An air slide's rod must push and pull its tooling plate without ever steering it. This part makes that link.

Datum: the rod's end face, z toward the plate. The rod has a 5/16-24 thread, 15 mm deep, with an 8.3 mm countersink. The plate's back is at z 4. Its T-slot has a neck 12.7 mm wide through a 7.7 mm lip, then a room 18.3 mm wide and 9.9 mm long. The slot opens downward and ends in a half round on the rod's axis.

The plate is lowered over the coupler after the rod is fitted, with the rod turned to any angle. It may wander 0.11 mm sideways in use. Keep play along the stroke to 0.25 mm. Push is 798 N; the end stop causes a pull of 2.7 kN. The coupler is tightened from the front, before the plate goes on. 600 a year.

A round headed stud fits the slot at any angle, so the rod needs no timing. I turn it from pre-hardened 42CrMo4 and zinc plate it.

The head is 17.5 mm across and 9.7 mm long, which leaves 0.4 mm each side and 0.2 mm along the stroke. The neck is 9.5 mm, with 1.6 mm each side in its slot, so only the head touches the plate. The neck is 11.8 mm long: 4 of gap, 7.7 of lip and 0.1 of play.

The stud is 12.7 mm long, with a 6.4 mm relief so that the shoulder seats. That relief is the weakest section: 2.7 kN / 32 mm² = 84 MPa before preload. The shoulder bears only from 8.3 to 9.5 mm diameter, so tightening stays at 8 N m.

A broached socket for a 3/16 in key drives it from the front and keeps the head round.

The model, in CadQuery:

```python
"""Rod coupler. Headed stud that floats in the plate's T-slot; z = 0 bears on the rod's end."""

import math
import cadquery as cq

STUD_D = 7.94  # 5/16-24 UNF
DRILL_POINT = 140
LEAD_IN = 0.5
TEE_LIP = 7.7
TEE_L = 9.9
ROD_GAP = 4
NECK_D = 9.5
COUPLER_PLAY = 0.1  # each side of the head, along the stroke
HEAD_D, HEAD_L = 17.5, TEE_L - 2 * COUPLER_PLAY  # round, so that it enters the slot however the rod is turned
KEY_AF, KEY_DEPTH, KEY_DRILL, KEY_DRILLED = 4.8, 4.5, 4.9, 6  # socket for a 3/16 in hexagon key, ASME B18.3
NECK_L = ROD_GAP + TEE_LIP + COUPLER_PLAY
STUD_L, STUD_RELIEF_D, STUD_RELIEF_W, STUD_CHAMFER = 12.7, 6.4, 2.5, 0.8


def point_length(d):
    """Length of the cone that a drill leaves."""
    return d / 2 / math.tan(math.radians(DRILL_POINT / 2))


def revolved(corners):
    """Round shape about Z, from its (diameter, z) corners."""
    return (
        cq.Workplane("XZ")
        .polyline([(d / 2, z) for d, z in corners])
        .close()
        .revolve(360, (0, 0, 0), (0, 1, 0))
    )


top = NECK_L + HEAD_L

coupler = revolved([
    (0, -STUD_L),
    (STUD_D - 2 * STUD_CHAMFER, -STUD_L),
    (STUD_D, -STUD_L + STUD_CHAMFER),
    (STUD_D, -STUD_RELIEF_W),
    (STUD_RELIEF_D, -STUD_RELIEF_W),
    (STUD_RELIEF_D, 0),
    (NECK_D, 0),
    (NECK_D, NECK_L),
    (HEAD_D - 2 * LEAD_IN, NECK_L),
    (HEAD_D, NECK_L + LEAD_IN),
    (HEAD_D, top - LEAD_IN),
    (HEAD_D - 2 * LEAD_IN, top),
    (0, top),
])

key_hole = revolved([
    (0, top),
    (KEY_DRILL + 2 * LEAD_IN, top),
    (KEY_DRILL, top - LEAD_IN),
    (KEY_DRILL, top - KEY_DRILLED),
    (0, top - KEY_DRILLED - point_length(KEY_DRILL)),
])

key_socket = (
    cq.Workplane("XY", origin=(0, 0, top))
    .polygon(6, KEY_AF / math.cos(math.radians(30)))
    .extrude(-KEY_DEPTH)
)

result = coupler.cut(key_hole).cut(key_socket)
```
